- Ends a sliding upright column and carries a screwdriver's holder. 200 a year.
- Datum: the column's lower end, at the centre of its front face.
- Column: 25 mm wide, 15 mm deep, with a 6.2 mm wide channel up its front and M5 holes tapped through it 11 and 33 mm up.
- Holder, from below: two M5 screws 7.5 mm either side of centre, 4 mm in front of the front face, with a 5 x 5 mm key between them, running front to back.
- A balancer's rope pulls up with 30 N, 17 mm in front of the front face, on an M4 eye bolt whose eye stands 7 mm out.
- Going up, the foot stops against a carriage through a rubber buffer (10 mm diameter, 8 mm high, M4 stud). The face it meets lies 17 to 28 mm behind the front face.
- The carriage wraps round the column to within 2 mm of the front plane, and the foot rises past its end.
- Behind the carriage is a centre plate, which reaches 66 mm below it. The plate's front lies 28 mm behind the column's front face, and the foot and a holder 60 mm across rise in front of it.
- Torque: 15 N m about the column.

The carriage leaves only the column's front free, so the foot cannot clamp round it. It is an L-shaped block milled from 6061-T6: a leg on the front face and a sole under the end.

The leg is 10 mm thick and rises 42 mm. Two M5 screws, sunk 5 mm, hold it. The torque tries to lever it off over its edge, 12.5 mm from the screws: 15 N m / 12.5 mm = 1,200 N, or 600 N a screw. A tongue 6.1 mm wide and 14 mm long sits in the channel between the screws and keeps the foot straight.

The 12 mm sole has the holder's two M5 threads, 12 mm deep, and a keyway 5 mm wide and 3 mm deep, so the key takes the torque and not the screws. Behind the column the sole narrows to a heel with an M4 hole 22 mm back, in the middle of the face the buffer meets.

The eye bolt's M4 hole is in the front, 3.5 mm below the column's end. The 10 mm leg and the eye's 7 mm put the rope in its plane.

The model, in CadQuery:

```python
"""Foot. The origin is the centre of the column's front face at its lower end; x across, y up the column, z back from that face.
A leg keyed into the channel, a sole for the tool holder, a heel for the buffer."""

import cadquery as cq

RAIL_W = 25
TONGUE_W, TONGUE_H = 6.1, 1.5
BUFFER_D = 10
BUFFER_Z = 22
FOOT_H, FOOT_T, FOOT_CHAMFER, SOLE_T, SOLE_FULL = 42, 10, 3, 12, 13
FOOT_SCREWS, FOOT_SINK = (11, 33), 5  # tapped through the column's core; 15 N m pull on each with 600 N
HOLDER_HOLE, HOLDER_DEPTH = (7.5, -4), 12  # the tool's axis lies 32 before the centre plate, so that a holder 60 across rises past it
KEYWAY_W, KEYWAY_H = 5, 3  # DIN 6885, for the tool holder's 5 x 5 key, which carries the 15 N m
EYE_Y = -3.5
EYE_HOLE = 11
CLEAR = {3: 3.4, 4: 4.5, 5: 5.5, 6: 6.6}  # ISO 273, medium


def both_sides(half):
    """A half outline and its mirror image across x = 0."""
    return [*half, *[(-x, y) for x, y in reversed(half) if x]]


FOOT_TONGUE = FOOT_SCREWS[1] - FOOT_SCREWS[0] - CLEAR[5] - 2.5
SOLE = both_sides([(RAIL_W / 2, -FOOT_T), (RAIL_W / 2, SOLE_FULL), (BUFFER_D / 2 - 1, BUFFER_Z + BUFFER_D / 2)])
LEG = both_sides([(RAIL_W / 2, -SOLE_T), (RAIL_W / 2, FOOT_H - FOOT_CHAMFER), (RAIL_W / 2 - FOOT_CHAMFER, FOOT_H)])

sole = cq.Workplane("XZ").polyline(SOLE).close().extrude(SOLE_T)
leg = cq.Workplane("XY").polyline(LEG).close().extrude(-FOOT_T)
tongue = (
    cq.Workplane("XY")
    .center(0, sum(FOOT_SCREWS) / 2)
    .slot2D(FOOT_TONGUE, TONGUE_W, 90)
    .extrude(TONGUE_H)
)

result = (
    sole.union(leg)
    .union(tongue)
    .copyWorkplane(cq.Workplane("YX", origin=(0, 0, -FOOT_T)))
    .pushPoints([(y, 0) for y in FOOT_SCREWS])
    .cboreHole(CLEAR[5], 10, FOOT_SINK)
    .pushPoints([(EYE_Y, 0)])
    .hole(4, EYE_HOLE)
    .copyWorkplane(cq.Workplane("XZ", origin=(0, -SOLE_T, 0)))
    .rect(KEYWAY_W, 2 * FOOT_H)
    .cutBlind(-KEYWAY_H)
    .pushPoints(both_sides([HOLDER_HOLE]))
    .hole(5, HOLDER_DEPTH)  # two M5 for the tool holder, which is sold apart
    .pushPoints([(0, BUFFER_Z)])
    .hole(4, SOLE_T)
)
```
